- Converts the turning of an engine's intake drive shaft into the push and pull of a ring-shaped link.
- Datum: the link's mid-plane on the shaft axis.
- Shaft: 17.46 mm, hollow. A 6 x 22 mm hardened pin crosses it 12.9 mm toward the chain end, in line with the throw.
- Link: 39 mm bore, 12.4 mm wide; its centre circles 8.5 mm from the shaft axis. A neighbour stops it from moving toward the chain; nothing stops it the other way.
- Oil comes from a 3 mm hole in the shaft at the mid-plane, opposite the throw.
- Room along the shaft: 21.8 mm toward the chain, 8.7 mm the other way.
- Up to 3.5 kN from the link and 35 N m from the shaft, at 3,750 rpm.
- 150,000 a year, three to an engine head.

Disc, hub and lip are round but not on one axis, which would take several turning set-ups. I investment cast the part in 42CrMo4, drill and harden it, then grind it.

The disc is 38.96 mm in diameter. With 8.5 mm of throw over a 17.5 mm bore it keeps 19.48 - 8.5 - 8.75 = 2.2 mm of wall on its thin side. The link presses on it with 3,500 / (39 × 12.4) = 7 MPa. The 3 mm oil hole goes through that thin side, which the brief's shaft hole faces.

A 42 mm lip, 1.6 mm wide, stops the link on its open side. The other side stays smaller than 39 mm so that the link can be slid on.

The hub is 15 mm long and takes the cross pin. At 35 N m each of the pin's two shear planes carries 2 kN, or 71 MPa.

The part in CadQuery (millimetres):

```python
"""Eccentric.

The shaft's axis is y, with the chain toward +y and the throw toward +x.
The brief's datum, the link's mid-plane, lies at y = DISC_Y (-53.85), not at the origin.
"""

import cadquery as cq

PLAY = 0.04
REAM = 0.03
SHAFT_D = 17.5
THROW = 8.5
DISC_D = 39
CROSS_PIN_D = 6
HUB_D = 24
OIL_HOLE_D = 3
HUB_END = -32.5
DISC_ENDS = (-60.2, -47.5)
LIP_W = 1.6
DISC_Y = sum(DISC_ENDS) / 2
CROSS_PIN_Y = -41


def cross_hole(y):
    return (
        cq.Workplane("YZ", origin=(-20, y, 0))
        .circle((CROSS_PIN_D - REAM) / 2)
        .extrude(40)
    )


def oil_hole(y):
    """From the axis outward."""
    return cq.Workplane("YZ", origin=(0, y, 0)).circle(OIL_HOLE_D / 2).extrude(-20)


def eccentric_blank():
    """Hub, disc, and a lip that keeps the ring link on."""
    disc = (
        cq.Workplane("XZ", origin=(THROW, DISC_ENDS[0], 0))
        .circle((DISC_D - PLAY) / 2)
        .extrude(DISC_ENDS[0] - DISC_ENDS[1])
        .faces(">Y")
        .edges()
        .chamfer(0.4)
    )
    lip = (
        cq.Workplane("XZ", origin=(THROW, DISC_ENDS[0], 0))
        .circle((DISC_D + 3) / 2)
        .extrude(LIP_W)
    )
    hub_profile = (
        cq.Sketch()
        .push([(1.5, 0)])
        .circle(HUB_D / 2)
        .reset()
        .push([(21.5, 0)])
        .rect(20, HUB_D, mode="s")
        .reset()
    )
    hub = (
        cq.Workplane("XZ", origin=(0, HUB_END, 0))
        .placeSketch(hub_profile)
        .extrude(HUB_END - DISC_ENDS[1])
    )
    bore = cq.Workplane("XZ").circle(SHAFT_D / 2).extrude(70)
    return disc.union(lip).union(hub).cut(bore)


result = eccentric_blank().cut(cross_hole(CROSS_PIN_Y)).cut(oil_hole(DISC_Y))
```
